One side of a spraying drone's landing gear: two legs and the skid between them, in a plane that leans 21.6° from upright. From the middle of the skid's axis, in that plane, the legs end 168.4 mm to each side and 480.1 mm up, leaning inwards by 18.6°. There, sockets bored 20.1 mm grip the last 30 mm, each with an M4 bolt 17 mm from the end, square to the leg and 38.9° out of the plane. A tank bar meets each leg at 251.1 mm out and 234.5 mm up, held by an M5 bolt, square to the leg in the plane, in an 8 mm spacer that enters from outside. Rubber feet 44 mm long sit on the skid at ±222 mm, and each takes 216 N in a hard landing. Make 600 a year.

Legs and skid share one plane and one diameter, so a single bent tube replaces three pieces and two joints. It is 6061, bent in the T4 temper and then aged to T6, which avoids cracks in the bends.

The sockets set 20 mm outside. With a 1.5 mm wall the worst place is the socket's mouth, 172 mm sideways from the foot: 216 N × 0.172 m = 37 N m, or 99 MPa. If one side lands first, it is about 200 MPa, still below the yield of some 275 MPa.

The bends have a radius of 50 mm, 2.5 times the diameter. That leaves the skid straight to 260 mm, beyond the feet, which end at 244 mm.

The holes are drilled in a jig after bending, since their angles matter. At the bar, the outer wall has 8.2 mm for the spacer and the inner wall 5.5 mm, so the spacer stops inside and the bolt can't flatten the tube.

The model, in CadQuery:

```python
"""Skid frame. One bent tube: leg, skid, leg. The skid lies along x and the legs rise along y."""

import math
import cadquery as cq

ARM_Z = 508
CLEAR = {3: 3.4, 4: 4.5, 5: 5.5, 6: 6.6}
HUB_HALF = 24
PLATE_T = 2
LOWER_Z = ARM_Z - HUB_HALF - PLATE_T
SKID_X, SKID_Z, SKID_HALF, LEG_LEAN, LEG_SPLAY, LEG_D, LEG_WALL, LEG_BEND = 304, 18, 330, 21.6, 18.6, 20, 1.5, 50
BAR_Z = 236
CRUSH_D = 8
SOCKET_SEAT = 20
SOCKET_BOLT = 37


def sin(a):
    return math.sin(math.radians(a))


def cos(a):
    return math.cos(math.radians(a))


def polar(r, a):
    return r * cos(a), r * sin(a)


def rod(start, way, d, length):
    """A cylinder from a point along a direction: the tool of a hole."""
    return cq.Solid.makeCylinder(d / 2, length, start, way)


LEG_WAY = cq.Vector(sin(LEG_LEAN) * cos(LEG_SPLAY), sin(LEG_SPLAY), -cos(LEG_LEAN) * cos(LEG_SPLAY))
LEG_L = (SKID_Z - LOWER_Z) / LEG_WAY.z
LEG_HEADING = math.degrees(math.atan2(LEG_WAY.y, LEG_WAY.x))
BAR_RISE = (BAR_Z - SKID_Z) / cos(LEG_LEAN)
LEG_END = LEG_L - SOCKET_SEAT
SKID_PLANE = cq.Plane(origin=(SKID_X, 0, SKID_Z), xDir=(0, 1, 0), normal=(cos(LEG_LEAN), 0, sin(LEG_LEAN)))


def leg_point(up):
    """A point on the right leg's centre line, a length up from the corner."""
    return SKID_HALF - up * sin(LEG_SPLAY), up * cos(LEG_SPLAY)


def skid_holes():
    """Cross holes for the socket bolts, the bar bolts and their sleeves: centre, direction, diameter and depth."""
    across = SKID_PLANE.toLocalCoords(SKID_PLANE.origin + cq.Vector(*polar(1, LEG_HEADING + 90), 0))
    holes = []
    for s in (1, -1):
        x, y = leg_point(LEG_L - SOCKET_BOLT)
        holes.append((cq.Vector(s * x, y, 0), cq.Vector(s * across.x, across.y, across.z), CLEAR[4], LEG_D))
        x, y = leg_point(BAR_RISE / cos(LEG_SPLAY))
        for d, depth in ((CLEAR[5], LEG_D), (CRUSH_D + 0.2, LEG_D / 4)):
            holes.append((cq.Vector(s * x, y, 0), cq.Vector(-s * cos(LEG_SPLAY), -sin(LEG_SPLAY), 0), d, depth))
    return holes


top = leg_point(LEG_END)
setback = LEG_BEND / math.tan(math.radians((90 - LEG_SPLAY) / 2))  # from a corner to the ends of its bend
bend = leg_point(setback)
path = (
    cq.Workplane("XY")
    .moveTo(*top)
    .lineTo(*bend)
    .tangentArcPoint((SKID_HALF - setback, 0), relative=False)
    .lineTo(-SKID_HALF + setback, 0)
    .tangentArcPoint((-bend[0], bend[1]), relative=False)
    .lineTo(-top[0], top[1])
    .wire()
)
frame = (
    cq.Workplane(cq.Plane(origin=(*top, 0), xDir=(0, 0, 1), normal=(sin(LEG_SPLAY), -cos(LEG_SPLAY), 0)))
    .circle(LEG_D / 2)
    .circle(LEG_D / 2 - LEG_WALL)
    .sweep(path)
)
for at, way, d, depth in skid_holes():
    frame = frame.cut(cq.Workplane(obj=rod(at - way * (LEG_D / 2 + 1), way, d, depth + 2)))

result = frame
```
